- A landing leg bolts under a quadcopter's lower plate and tries to tip outward on touchdown. Pass that moment to the upper plate.
- Datum: the lower plate's top face, midway between two 4.5 mm holes, 10.5 mm inboard and outboard.
- M4 × 16 screws with 7 mm heads come down through these holes. They must reach 7 mm into the leg's bracket, below the 2 mm plate.
- Upper plate: underside at 73 mm, with one 3.4 mm hole straight above the datum for an M3 screw.
- Load: 12.7 N m, which is 175 N sideways at the top.
- Quantity: 80 a year.
- Dry air, 0 to 40 °C.

The part is a short cantilever: fixed at the foot, pushed sideways at the top. I mill it from 8 mm 7075 bar.

The foot is 29 mm wide and 7 mm high. With the 2 mm plate, that uses 9 mm of each M4 screw and leaves 7 mm to reach into the bracket. The same screws therefore hold leg, plate and stay.

The column is 10 mm wide at its root and 6 mm at the top, as its bending moment fades upward. At the root, 175 × 66 mm on a section of 8 × 10²/6 = 133 mm³ gives 87 MPa, far below the alloy's yield. The root's 2 mm fillets end where the screw heads begin, so a wider column would foul them.

At the top, 6 × 8 mm is enough for an M3 thread 7 mm deep, with 1.5 mm of metal at its thinnest side.

The part in OpenSCAD (millimetres):

```openscad
// Leg stay. Stands on the lower plate, under the leg's screws, and holds the upper one: the plates take the leg's moment as push and pull.
// The origin is the datum, at the middle of the bar's thickness; y points up, and x runs from screw to screw.

$fn = 96;

eps = 0.01;

SIDES = [1, -1];  // either side of the column
M4_CLEAR = 4.5;
LOWER_Z = 515;
LOWER_T = 2;
UPPER_Z = 590;
BAY_Z = LOWER_Z + LOWER_T;
BAY_H = UPPER_Z - BAY_Z;
CLAMP_TAP = 7;
BRACKET_PAD_W = 29;
BRACKET_SCREW = [10.5, 66];

// carries a leg's moment up to the upper plate
STAY_T = 8;
STAY_FOOT_H = 7;
STAY_ROOT = 10;
STAY_TOP = 6;
STAY_FILLET = 2;

module stay_outline() {
    half = [
        [BRACKET_PAD_W / 2, 0],
        [BRACKET_PAD_W / 2, STAY_FOOT_H],
        [STAY_ROOT / 2, STAY_FOOT_H],
        [STAY_TOP / 2, BAY_H]
    ];
    // round only the inner corners, where the bar meets the foot
    offset(r = -STAY_FILLET)
        offset(delta = STAY_FILLET)
            polygon(concat(half, [for (i = [len(half) - 1 : -1 : 0]) [-half[i][0], half[i][1]]]));
}

module stay() {
    difference() {
        linear_extrude(height = STAY_T, center = true)
            stay_outline();

        for (s = SIDES)
            translate([s * BRACKET_SCREW[0], -eps, 0])
                rotate([-90, 0, 0])
                    cylinder(h = STAY_FOOT_H + 2 * eps, d = M4_CLEAR);

        translate([0, BAY_H - CLAMP_TAP, 0])
            rotate([-90, 0, 0])
                cylinder(h = CLAMP_TAP + eps, d = 3);  // M3
    }
}

stay();
```
